Central frame of a micro servo, 13.5 x 6.2 mm outside. Datum: motor end wall (X), mid-thickness (Y), lower seam (Z up); upper seam at Z 6.2.

- Motor, 4.08 dia., from below: axis (2.56, -0.48), front face Z 4.6; its 2.0 pinion hub passes upward.
- Potentiometer, 4.9 dia. with flats 4.5 apart, 1.7 high, from below: axis (10.3, 0), top Z 4.2.
- Ground pins, 0.6 dia.: 3 long at (4.36, 0.78), top Z 7.6; 6 long at (7.28, 0), top Z 9.2. Gears on them stand at Z 5.4.
- Output shaft at (10.3, 0): 1.0 journal, 1.8 collar seated at Z 5.0, 30 N down. The gear running on it stands at Z 6.2.
- Top cover: 0.75 hole at (12.7, 2.25), slot at (0.8, -2.25).
- 0.8 screws: one bites at (12.7, -2.25), one passes at (0.8, 2.25).
- Bottom cover: 5.1 wide inside, set sideways by this piece; 1.5 wide window in the end wall X 13.5, roof Z -2.08 there and rising outward at 10 degrees; three 0.6 lead cores below it need gripping against a lip at X 13.1, Z -3.55.
- Circuit board, X 4.95 to 12.45, 4.9 wide, top Z -0.8: hold down.
- Damp air; 300,000 a year.

Everything that must line up meets in this piece, so one deck carries it all: motor and potentiometer below, gears above. I mould it in nylon, which fills 0.55 mm walls, with every bore along the draw.

The deck is 0.6 mm thick and sunk 0.9 below the upper seam. Motor and potentiometer push up against shoulders, and four crush ribs each, 0.045 proud, centre them. The pin bores are 0.58 for a tight press; the long pin gets 2.2 mm of depth. The journal bore is 1.03, with a recess above it for the collar.

Two pointed pegs find the top cover. Four pointed feet reach down over the board.

A tongue 2.0 wide and 0.38 thick hangs from the cable end. Its barb stands out 0.32 and is hooked by 10 degrees, so a pull on the lead draws it in, while the tip squeezes the cores. Snapping in strains it about 3.5% (3 x 0.38 x 0.3 / (2 x 2.2²)), acceptable for a latch closed once.

CAD program (CadQuery, mm):

```python
"""Middle case. X and Y are the brief's; Z is 8.1 higher, so the lower seam lies at 8.1."""

import math
import cadquery as cq


def step(point, distance, angle):
    """The point that lies at a distance and an angle from another."""
    return (point[0] + distance * math.cos(math.radians(angle)), point[1] + distance * math.sin(math.radians(angle)))


CASE_L, CASE_W, CORNER_R = 13.5, 6.2, 0.45
LOW_SEAM = 8.1
TOP_SEAM = 14.3
DRAFT = 0.5
SEAM_BREAK = 0.08
EDGE_R = 0.15
WALL, POST_D, ROOM_R = 0.55, 1.6, 0.4
ROOM_W = CASE_W - 2 * WALL
CORNER_X, CORNER_Y = 0.8, 2.25  # of screws and pegs
TOP_SCREW, BOTTOM_SCREW = (CASE_L - CORNER_X, -CORNER_Y), (CORNER_X, CORNER_Y)
PEGS = [(CORNER_X, -CORNER_Y), (CASE_L - CORNER_X, CORNER_Y)]
PEG_D = 0.72
PEG_H = 1.6
PEG_PLAY = 0.03
PEG_SLOT = 0.15
GRIP = 0.02
CRUSH, CRUSH_R = 0.045, 0.25  # four crush ribs each centre and hold the motor and the potentiometer
JOURNAL_PLAY = 0.03
END_PLAY, EDGE_BREAK = 0.05, 0.08
LEAD_IN, LEAD_IN_H, SMALL_LEAD_IN = 0.2, 0.3, 0.15  # wide and deep; the small one where the wall allows no more
SCREW_CLEAR = 0.86
SCREW_PILOT = 0.64
PILOT_H = 3.0
MESHES = [  # module, teeth of pinion and wheel, their addenda in modules, width
    (0.15, 9, 20, 1.1, 1.05, 0.7),
    (0.15, 9, 31, 1.1, 1.05, 0.7),
    (0.15, 9, 31, 1.1, 1.05, 0.75),
    (0.25, 7, 17, 1.0, 1.0, 1.05),
    (0.25, 7, 17, 1.0, 1.0, 2.35),
]
FACES = [width for *_, width in MESHES]
CENTRE_PLAY = 0.02  # with the bearings' play taken up and the case swollen by damp, the contact ratios are still 1.1
CENTRES = [module * (pinion + wheel) / 2 + CENTRE_PLAY for module, pinion, wheel, *_ in MESHES]
OUTPUT = (10.3, 0)
PIN_2 = step(OUTPUT, CENTRES[4], 180)
PIN_1 = step(PIN_2, CENTRES[1], 165)
MOTOR = step(PIN_1, CENTRES[0], 215)
WELL_Z, WHEEL_GAP, PIN_1_BOSS_D, PIN_2_BOSS_D = 13.4, 0.1, 1.0, 1.3  # the deck is sunk below the seam; gear 2's teeth pass beside the first boss
TIERS = [WELL_Z + WHEEL_GAP * k + sum(FACES[1:k]) for k in range(1, 5)]
WHEEL_Z = [TIERS[1], *TIERS]  # gear 1 hangs pinion down, so its wheel shares the tier of gear 3's
PIN_D = 0.6
PIN_2_Z = 11.3
MOTOR_D = 4.08
MOTOR_FACE_Z = 12.7
MOTOR_SEAT_H, MOTOR_ROOM_D, MOTOR_TUBE_D = 2.8, 4.1, 5.3
PINION_HOLE_D = 2.8
PIN_1_Z = MOTOR_FACE_Z  # the first pin passes the whole deck, and stands on the rim of the motor's seat
JOURNAL_D = 1.0
SHAFT_COLLAR_D, SHAFT_COLLAR_H = 1.8, 0.3
SHAFT_SEAT_Z = WELL_Z - SHAFT_COLLAR_H
PARTING_Z = LOW_SEAM + SEAM_BREAK
PANEL_L, PANEL_Z, PANEL_H = 7.4, 8.6, 0.04
BARB_W, BARB_H, BARB_LAND, CATCH_Z, TONGUE_Z = 1.4, 0.32, 0.15, 6.0, 5.0
TONGUE_W, TONGUE_T, CATCH_HOOK, PINCH_R = 2.0, 0.38, 10, 0.05  # the catch is hooked by 10 degrees, so that a pull draws it in
DECK_Z, BAY_X, SHAFT_BOSS_D = 12.8, 3.7, 2.8
PAD_W = 2.8
SIDE_PLAY = 0.1
POT_Z = 12.3
POT_D = 4.9
POT_FLATS = 4.5
POT_H = 1.7
BOARD_T = 0.6
BOARD_Z = 6.7
RIB_XS = (5.4, 12.15)
RIB_W = 0.6
FOOT_Y = (ROOM_W - RIB_W) / 2 - PEG_PLAY
CSK_ANGLE = 82


def level(z):
    return cq.Workplane("XY", origin=(0, 0, z))


def lean(height):
    """How far a drafted wall leans over a height."""
    return height * math.tan(math.radians(DRAFT))


def tapered_hole(d, depth, mouth):
    """The room of a drafted core pin: d at its tip, standing on its wide end."""
    return cq.Solid.makeCone(d / 2 + lean(depth), d / 2, depth, cq.Vector(*mouth))


def drafted(outline, start, end, angle=DRAFT):
    """A prism on a flat outline between two heights, which narrows from the first to the second."""
    return level(start).placeSketch(outline).extrude(end - start, taper=angle)


def funnel(radius, wide, mouth):
    """The lead-in of a bore, standing on its mouth."""
    return cq.Solid.makeCone(radius + wide, radius, LEAD_IN_H, cq.Vector(*mouth))


def case_outline():
    return (
        cq.Sketch()
        .push([(CASE_L / 2, 0)])
        .rect(CASE_L, CASE_W)
        .reset()
        .vertices()
        .fillet(CORNER_R)
        .reset()
    )


def pot_outline():
    return cq.Sketch().circle(POT_D / 2).rect(POT_D + 1, POT_FLATS, mode="i")


def crush_ribs(seat, d):
    """Four round ribs that stand into a seat of diameter d."""
    return seat.parray(d / 2 + CRUSH_R - CRUSH, 45, 360, 4).circle(CRUSH_R, mode="s").reset()


def gear_room():
    """Round at the output, with posts for a peg and the long screw in the corners at the motor end"""
    return (
        cq.Sketch()
        .push([((WALL + OUTPUT[0]) / 2, 0)])
        .rect(OUTPUT[0] - WALL, ROOM_W)
        .reset()
        .push([OUTPUT])
        .circle(ROOM_W / 2)
        .reset()
        .push([PEGS[0], BOTTOM_SCREW])
        .rect(POST_D + PEG_SLOT, POST_D, mode="s")
        .reset()
        .clean()
        .vertices(cq.selectors.BoxSelector((0, -CASE_W, -1), (PIN_1[0], CASE_W, 1)))
        .fillet(ROOM_R)
        .reset()
    )


def catch_z(x):
    """The height of the hooked catch, from the tongue outward."""
    return CATCH_Z + (x - CASE_L) * math.tan(math.radians(CATCH_HOOK))


case = drafted(case_outline(), PARTING_Z, TOP_SEAM)
case = case.union(drafted(case_outline(), PARTING_Z, LOW_SEAM, 45))

# shallow panel in the broad face at +Y
panel_plane = cq.Plane((CASE_L / 2, CASE_W / 2 - lean(PANEL_Z - PARTING_Z), PANEL_Z), (1, 0, 0), (0, -lean(1), 1))
case = case.cut(cq.Workplane(panel_plane).rect(PANEL_L, 2 * PANEL_H).extrude(TOP_SEAM - PANEL_Z + 1))

# faint strip up the end wall, over the latch
strip_h = TOP_SEAM - LOW_SEAM
case = case.cut(
    cq.Workplane("XZ")
    .polyline([
        (CASE_L - PANEL_H, PARTING_Z),
        (CASE_L + PANEL_H, PARTING_Z),
        (CASE_L + PANEL_H - lean(strip_h), PARTING_Z + strip_h),
        (CASE_L - PANEL_H - lean(strip_h), PARTING_Z + strip_h),
    ])
    .close()
    .extrude(PAD_W / 2, both=True)
)

# bay for the wires and the board's parts, beside the motor's tube
bay_corners = cq.selectors.BoxSelector((0, CORNER_Y, -1), (PIN_2[0], CASE_W, 1)) + cq.selectors.BoxSelector(
    (0, -CASE_W, -1), (PIN_2[0], -CORNER_Y, 1)
)
bay = (
    cq.Sketch()
    .push([((BAY_X + OUTPUT[0]) / 2, 0)])
    .rect(OUTPUT[0] - BAY_X, ROOM_W)
    .reset()
    .push([OUTPUT])
    .circle(ROOM_W / 2)
    .reset()
    .push([MOTOR])
    .circle(MOTOR_TUBE_D / 2, mode="s")
    .reset()
    .clean()
    .vertices(bay_corners)
    .fillet(ROOM_R)
    .reset()
)
case = case.cut(drafted(bay, LOW_SEAM, DECK_Z))

# seat of the potentiometer, which its flats keep from turning, and the bosses of the two pins
for centre, radius in ((OUTPUT, POT_D / 2 + WALL), (PIN_2, POST_D / 2)):
    case = case.union(level(DECK_Z).pushPoints([centre]).circle(radius).extrude(POT_Z - POT_H - DECK_Z))
case = case.cut(
    cq.Workplane("XY", origin=(*OUTPUT, POT_Z)).placeSketch(crush_ribs(pot_outline(), POT_D)).extrude(-POT_H)
)
case = case.union(level(DECK_Z).pushPoints([PIN_1]).circle(POST_D / 2).extrude(-(DECK_Z - PIN_1_Z + WALL)))

# four pointed feet, which set the bottom cover by its walls and keep the board down; two stand on ribs
rib_h = DECK_Z - LOW_SEAM
for side in (-1, 1):
    case = case.union(
        level(DECK_Z)
        .center(RIB_XS[0], side * (FOOT_Y + WHEEL_GAP))
        .rect(RIB_W + 2 * lean(rib_h), RIB_W + 4 * WHEEL_GAP + 2 * lean(rib_h))
        .extrude(-rib_h, taper=DRAFT)
    )
foot_z = BOARD_Z + BOARD_T + END_PLAY
foot = (
    cq.Workplane("XZ")
    .polyline([
        (0, foot_z),
        (RIB_W / 2 - SMALL_LEAD_IN, foot_z),
        (RIB_W / 2, foot_z + LEAD_IN_H),
        (RIB_W / 2, LOW_SEAM),
        (0, LOW_SEAM),
    ])
    .close()
    .revolve(360, (0, 0), (0, 1))
)
for x in RIB_XS:
    for side in (-1, 1):
        case = case.union(foot.translate((x, side * FOOT_Y, 0)))

# motor seat: a drafted lead-in, a straight grip and a shoulder
case = case.cut(tapered_hole(MOTOR_ROOM_D, MOTOR_FACE_Z - MOTOR_SEAT_H - LOW_SEAM, (*MOTOR, LOW_SEAM)))
case = case.cut(funnel(MOTOR_ROOM_D / 2, SMALL_LEAD_IN, (*MOTOR, LOW_SEAM)))
case = case.cut(
    cq.Workplane("XY", origin=(*MOTOR, MOTOR_FACE_Z))
    .placeSketch(crush_ribs(cq.Sketch().circle(MOTOR_D / 2), MOTOR_D))
    .extrude(-MOTOR_SEAT_H)
)

# sunk gear deck with the pinion's hole, and a thrust boss under gears 1, 2 and 3, the last cut back for gear 2
case = case.cut(drafted(gear_room(), TOP_SEAM, WELL_Z))
case = case.cut(
    level(MOTOR_FACE_Z).pushPoints([MOTOR]).circle(PINION_HOLE_D / 2).extrude(TOP_SEAM - MOTOR_FACE_Z)
)
shaft_boss = level(WELL_Z).pushPoints([OUTPUT]).circle(SHAFT_BOSS_D / 2).extrude(WHEEL_Z[2] - WELL_Z)
shaft_boss = shaft_boss.cut(
    level(WELL_Z)
    .center(OUTPUT[0] - EDGE_R - SHAFT_BOSS_D / 4, 0)
    .rect(SHAFT_BOSS_D / 2, SHAFT_BOSS_D)
    .extrude(WHEEL_Z[2] - WELL_Z)
)
case = case.union(shaft_boss)
for pin, z, boss_d in ((PIN_1, PIN_1_Z, PIN_1_BOSS_D), (PIN_2, PIN_2_Z, PIN_2_BOSS_D)):
    case = case.union(level(TIERS[0]).pushPoints([pin]).circle(boss_d / 2).extrude(-WHEEL_GAP))
    case = (
        case.copyWorkplane(level(TIERS[0]))
        .pushPoints([pin])
        .cskHole(PIN_D - GRIP, PIN_D + 2 * EDGE_BREAK, CSK_ANGLE, TIERS[0] - z)
    )

# the output shaft's journal, and the seat of its collar, which takes every push on the output
case = (
    case.copyWorkplane(level(WHEEL_Z[2]))
    .pushPoints([OUTPUT])
    .hole(SHAFT_COLLAR_D + SIDE_PLAY, WHEEL_Z[2] - SHAFT_SEAT_Z)
)
case = (
    case.copyWorkplane(level(SHAFT_SEAT_Z))
    .pushPoints([OUTPUT])
    .cskHole(JOURNAL_D + JOURNAL_PLAY, JOURNAL_D + 2 * SMALL_LEAD_IN, CSK_ANGLE, SHAFT_SEAT_Z - POT_Z)
)

# pointed pegs for the top cover
pointed_peg = (
    cq.Workplane("XZ")
    .polyline([
        (0, TOP_SEAM),
        (PEG_D / 2, TOP_SEAM),
        (PEG_D / 2, TOP_SEAM + PEG_H - LEAD_IN_H),
        (PEG_D / 2 - LEAD_IN, TOP_SEAM + PEG_H),
        (0, TOP_SEAM + PEG_H),
    ])
    .close()
    .revolve(360, (0, 0), (0, 1))
)
for peg in PEGS:
    case = case.union(pointed_peg.translate((*peg, 0)))

# pilot hole of the top screw, and the way through for the long one
case = case.copyWorkplane(level(TOP_SEAM)).pushPoints([TOP_SCREW]).hole(SCREW_PILOT, PILOT_H)
case = case.cut(tapered_hole(SCREW_CLEAR, TOP_SEAM - LOW_SEAM, (*BOTTOM_SCREW, LOW_SEAM)))

# latch tongue: its barb hooks into the bottom cover's window, and its tip squeezes the lead by a fifth against the floor's lip
tongue = (
    level(TONGUE_Z)
    .center(CASE_L - TONGUE_T / 2, 0)
    .rect(TONGUE_T, TONGUE_W)
    .extrude(PARTING_Z - TONGUE_Z)
    .edges("<X and <Z")
    .fillet(PINCH_R)
)
half = TONGUE_W / 2
tip_corner = (
    cq.Workplane("YZ", origin=(CASE_L, 0, 0))
    .polyline([(half - LEAD_IN, TONGUE_Z), (half, TONGUE_Z), (half, TONGUE_Z + LEAD_IN_H)])
    .close()
    .extrude(-TONGUE_T)
)
tongue = tongue.cut(tip_corner).cut(tip_corner.mirror("XZ"))
tip_x = CASE_L + BARB_H
barb = (
    cq.Workplane("XZ")
    .polyline([
        (CASE_L, TONGUE_Z),
        (tip_x, catch_z(tip_x) - BARB_LAND),
        (tip_x, catch_z(tip_x)),
        (CASE_L, CATCH_Z),
    ])
    .close()
    .extrude(BARB_W / 2, both=True)
)
case = case.union(tongue.union(barb))

result = case
```
